Inside a pressure sensor, a ceramic disc hangs a quarter of a millimetre from a diaphragm, and this part sets its height. It must support the disc without rocking.

Datum is a ledge in a nickel alloy 625 housing. The ledge is open inside 38 mm and bounded by a 42 mm bore, with a corner radius of up to 0.3 mm. The diaphragm's clamped edge is at radius 19. The disc's lip, 41.9 mm across, rests on a flat 0.1 mm shim whose underside must be 2.5 mm above the ledge. Below the lip, the disc's 35 mm body passes down through your part, and it can shift 0.05 mm sideways.

A spring clamps the stack with 75 N. Gas must be able to escape from around the disc's body to the bore. High vacuum, baked once, then 0 to 50 °C. We need 10,000 a year.

Three supports cannot rock, so the ring carries three pads at 120°, each 6 mm wide and 0.5 mm high, on a base 2 mm thick. They take 25 N each, about 1.3 MPa over 6 x 3.1 mm. They span radius 17.8 to 20.9, across the diaphragm's clamped edge at 19. The open spaces between them are the gas path.

Nickel alloy 625 matches the housing's expansion, so the ring does not work against its seat as the temperature changes.

The outside is 41.8 mm, a loose fit in the bore. The 35.6 mm inside leaves 0.3 mm round the ceramic, and still 0.15 mm when ring and disc have both shifted fully. A 0.4 mm chamfer on the lower outer edge clears the housing's corner.

It is turned from tube, relieved between the pads on a mill, and lapped on both sides, because its height goes straight into the gap.

The model, in CadQuery:

```python
"""Spacer ring. The disc's lip lies on its three pads; the gap vents between them."""

import cadquery as cq

CLAMP_D, CLAMP_BORE, CLAMP_T, PAD_H, PAD_W, PADS = 41.8, 35.6, 2, 0.5, 6, (0, 120, 240)
EDGE = 0.4  # chamfer that clears a turned corner

ring = (
    cq.Workplane("XY")
    .circle(CLAMP_D / 2)
    .circle(CLAMP_BORE / 2)
    .extrude(CLAMP_T + PAD_H)
    .faces("<Z")
    .edges(cq.selectors.RadiusNthSelector(-1))
    .chamfer(EDGE)
)

gap = cq.Workplane("XY", origin=(0, 0, CLAMP_T)).circle(CLAMP_D / 2 + 1).extrude(PAD_H)
for angle in PADS:
    pad = (
        cq.Workplane("XY", origin=(0, 0, CLAMP_T))
        .box(CLAMP_D, PAD_W, PAD_H, centered=(False, True, False))
        .rotate((0, 0, 0), (0, 0, 1), angle)
    )
    gap = gap.cut(pad)

result = ring.cut(gap)
```
